In a welding arm's wrist, the output cup of a small strain wave gear drives the tool flange. This part goes between them and also holds the flange's bearing. The datum is the bearing ring's inner face; plus is toward the tool.

- The bearing's inner ring is 10 mm wide and has a 40 mm bore and a flat face out to 51 mm. It must be clamped against the tool flange, whose shoulder is at +10 mm.
- The gear cup's boss is 27.2 mm across with an 11 mm bore; its face is at −4.1 mm.
- The tool flange's face is at +0.15 mm and has an 11 mm bore, 4 mm deep.
- A diamond-coated friction shim of 0.15 mm lies on each side.
- Six M3 screws on a 19 mm circle pass through to the flange.
- The housing around it has a 60 mm bore.
- Peak torque is 34 N m; 25 a year.

The cup's boss is smaller than the bearing's bore, so it can't clamp the ring by itself. A disc 47 mm across bridges the difference: it covers 3.5 mm of the ring's face all round and stays 6.5 mm clear of the housing. Its thickness at the rim is what remains between shim and ring, 3.95 mm.

A flat disc doesn't surely clamp the ring: its face meets shim and ring in one plane, and a ring may be about 0.1 mm narrower than its nominal 10 mm, which leaves it loose by that much. So the disc's face on that side is recessed, from the spigot out to 40 mm across, by the step from shim down to ring plus 0.015 mm. The disc then meets the ring first, and the screws draw it down onto the shim. The step is measured on each tool flange before its disc is turned, and goes into the program as SHIM_STEP. It is drawn as 0, for a ring of just 10 mm, which makes the recess 0.015 mm deep; where the ring stands proud of the shim, the step counts as minus.

Torque passes by friction. With a coefficient of about 0.5 at the coated shims, 34 N m at a radius of 9.5 mm needs 34 / (0.0095 x 0.5) = 7.2 kN, or 1.2 kN from each M3. Bending the disc 0.015 mm, from the ring down to the shim, takes about 1.6 kN more, which presses on the ring and not on the shim. Each M3 must therefore give (7.2 + 1.6) / 6 = 1.5 kN; one of class 8.8 gives about 2 kN. Beyond that 0.015 mm the disc must not give, so it is steel, C45, turned from bar.

A spigot of 10.98 mm, 3 mm long, stands on each side and centres the cup on the flange. The six screw holes are plain 3.4 mm clearance holes.

The model, in CadQuery:

```python
"""Flange disc. Between the twist flexspline and the tool flange; it clamps the bearing's inner ring.
The datum, that ring's inner face, is at z = 82 here; +z is toward the tool."""

import cadquery as cq

CLEAR = {3: 3.4, 4: 4.5, 5: 5.5, 6: 6.6, 8: 9, 10: 11, 12: 13.5, 16: 18}
PILOT = 0.02
LEAD_IN = 0.5
GRIP_SHIM = 0.15  # friction shim under each flexspline, whose screws alone would slip at the peak torque
SHIM_STEP = 0  # from the shim down to the bearing's ring, measured on each tool flange: 0 for a ring of just 10, minus if the ring stands proud
DRAW_DOWN = 0.015  # the disc meets the ring first, and the screws bend it this far onto the shim

FLANGE_BEARING = (40, 65, 10)
CUP_17 = dict(w=6.5, low=-21.4, bore=11, output=(3, 19, 6, 30))  # output: screw size, pitch circle, count, start angle
HUB = dict(nose_x=(38, 52))
TWIST_SEAT = HUB["nose_x"][1] - 2 + CUP_17["w"]
FLANGE_X = (82, 108)

start, end, pilot = TWIST_SEAT - CUP_17["low"] + GRIP_SHIM, FLANGE_X[0], CUP_17["bore"] - PILOT
face = end - SHIM_STEP - DRAW_DOWN  # the recess over the shim
size, pcd, count, angle = CUP_17["output"]

pilots = (
    cq.Workplane("XY", origin=(0, 0, start - 3))
    .circle(pilot / 2)
    .extrude(end - start + 6)
    .edges("%CIRCLE")
    .chamfer(LEAD_IN)
)
recess = cq.Workplane("XY", origin=(0, 0, face)).circle(FLANGE_BEARING[0] / 2).extrude(end - face + 1)
clearance = (
    cq.Workplane("XY", origin=(0, 0, start - 1))
    .polarArray(pcd / 2, angle, 360, count)
    .circle(CLEAR[size] / 2)
    .extrude(end - start + 2)
)

disc = (
    cq.Workplane("XY", origin=(0, 0, start))
    .circle((FLANGE_BEARING[0] + 7) / 2)
    .extrude(end - start)
    .edges("%CIRCLE")
    .chamfer(LEAD_IN)
    .cut(recess)
    .union(pilots)
    .cut(clearance)
)

result = disc
```
